Needed: 20,000 pawls a year for the charging ratchet of a circuit breaker. Each breaker uses two of the same shape; one on the hand lever drives the wheel, and one on the frame holds it.

The pawl turns on a stud 5.85 mm thick, with 3.34 mm between the plate behind it and the stud's head. The wheel's axis is 26 mm from the stud. Its 24 teeth have radial faces between 17.5 and 20 mm in radius, and the pawl should meet them at about 18 mm.

A small tension spring of 0.35 mm wire, giving about 2 N, keeps the pawl on the wheel. Its far end hangs on a pin 22 mm from the stud, 55° from the line between stud and tooth, on the side away from the wheel.

A rough pull on the lever, 200 N at 77 mm, loads the tip with 850 N. The pawl must not jump out under it, and its edge clicks over the teeth at every stroke.

The tip lies 16 mm from the pivot. A tooth pushes at right angles to its radius, and with this reach the push passes at least 2.6 mm from the stud, on the side that turns the pawl into the wheel. So a hard pull seats it more firmly, and the spring only has to bring it back after each tooth.

The spring hooks into a 1.5 mm hole in a short tail, 8 mm from the pivot. The tail stands almost square to the spring's pull, which gives 2 N × 8 mm = 16 N·mm.

I blank the pawl from 3.04 mm sheet, so it has 0.3 mm of side play under the stud's head. The nose is slightly undercut, and it bears on the tooth with its edge. That edge takes 850 N and constant clicking, hence 16MnCr5, case-hardened, with only a 0.3 mm radius. The 6 mm eye is ground after hardening, which removes distortion and leaves 0.15 mm on the stud.

The model, in build123d:

```python
"""Ratchet pawl. Drives the wheel from the lever, or holds it from the plate; the tip lies along +y."""

from math import asin, atan2, cos, degrees, dist, radians, sin
from build123d import *

def polar(centre, radius, angle):
    return centre[0] + radius * cos(radians(angle)), centre[1] + radius * sin(radians(angle))


def heading(a, b):
    return degrees(atan2(b[1] - a[1], b[0] - a[0]))


SHEET = 3.04
BLANK_R = 1.5
WORKING_R = (0.3, 0.6)
PAWL_L = 16
PAWL_TAIL = 8
HOOK_HOLE = 1.5
STUD_EYE = 6


def across(x, origin=(0, 0)):
    """The (y, z) plane at x, for a piece whose own origin is the given point."""
    return Plane((x, -origin[0], -origin[1]), x_dir=(0, 1, 0), z_dir=(1, 0, 0))


def outline(*stations):
    """A face bounded anticlockwise by tangents: a station is a corner (u, v), or (u, v, r) for an arc about it, hollow if r is negative."""
    stations = [(s[:2], s[2] if len(s) > 2 else 0) for s in stations]
    following = stations[1:] + stations[:1]
    normals = [heading(a, b) + degrees(asin((ra - rb) / dist(a, b))) - 90 for (a, ra), (b, rb) in zip(stations, following)]
    with BuildSketch(mode=Mode.PRIVATE) as sketch:
        with BuildLine():
            for k, ((a, ra), (b, rb)) in enumerate(zip(stations, following)):
                if ra:
                    wrap = (normals[k] - normals[k - 1]) % 360 - 360 * (ra < 0)
                    ThreePointArc(*[polar(a, ra, normals[k - 1] + wrap * part) for part in (0, 0.5, 1)])
                Line(polar(a, ra, normals[k]), polar(b, rb, normals[k]))
        make_face()
    return sketch.sketch


def eased(shape, outer, inner):
    """A blank with radii on its outer and its inner corners."""
    face = shape.face()
    edges = face.outer_wire().order_edges()
    kinks = [(b @ 0, face.is_inside(b @ 0 + (b % 0 - a % 1) * 0.05)) for a, b in zip(edges[-1:] + edges[:-1], edges) if (a % 1).get_angle(b % 0) > 8]
    for corner, convex in kinks:
        face = face.fillet_2d(outer if convex else inner, [face.vertices().sort_by_distance(corner)[0]])
    return face


def profile(face, xs, origin=(0, 0), mode=Mode.ADD):
    """Extrudes a (y, z) face between two values of x."""
    extrude(across(min(xs), origin) * face, abs(xs[1] - xs[0]), dir=(1, 0, 0), mode=mode)


def rounds(points, d, xs, origin=(0, 0), mode=Mode.SUBTRACT):
    """Holes, or pins, along x."""
    profile(discs(points, d), xs, origin, mode)


def discs(points, d):
    with BuildSketch(mode=Mode.PRIVATE) as sketch:
        with Locations(*points):
            Circle(d / 2)
    return sketch.sketch


TAIL_ANGLE = -125  # of a ratchet pawl's spring tail, from its tip

tail = polar((0, 0), PAWL_TAIL, TAIL_ANGLE)
with BuildPart() as pawl:
    shape = outline((0, 0, 5.4), (*tail, 2.5), (-0.2, -7, -1.5), (PAWL_L - 2.7, -4, BLANK_R), (PAWL_L, 0), (PAWL_L - 5, -2.4))
    profile(eased(shape, WORKING_R[0], BLANK_R), (0, SHEET))
    rounds([(0, 0)], STUD_EYE, (0, SHEET))
    rounds([tail], HOOK_HOLE, (0, SHEET))

result = pawl.part
```
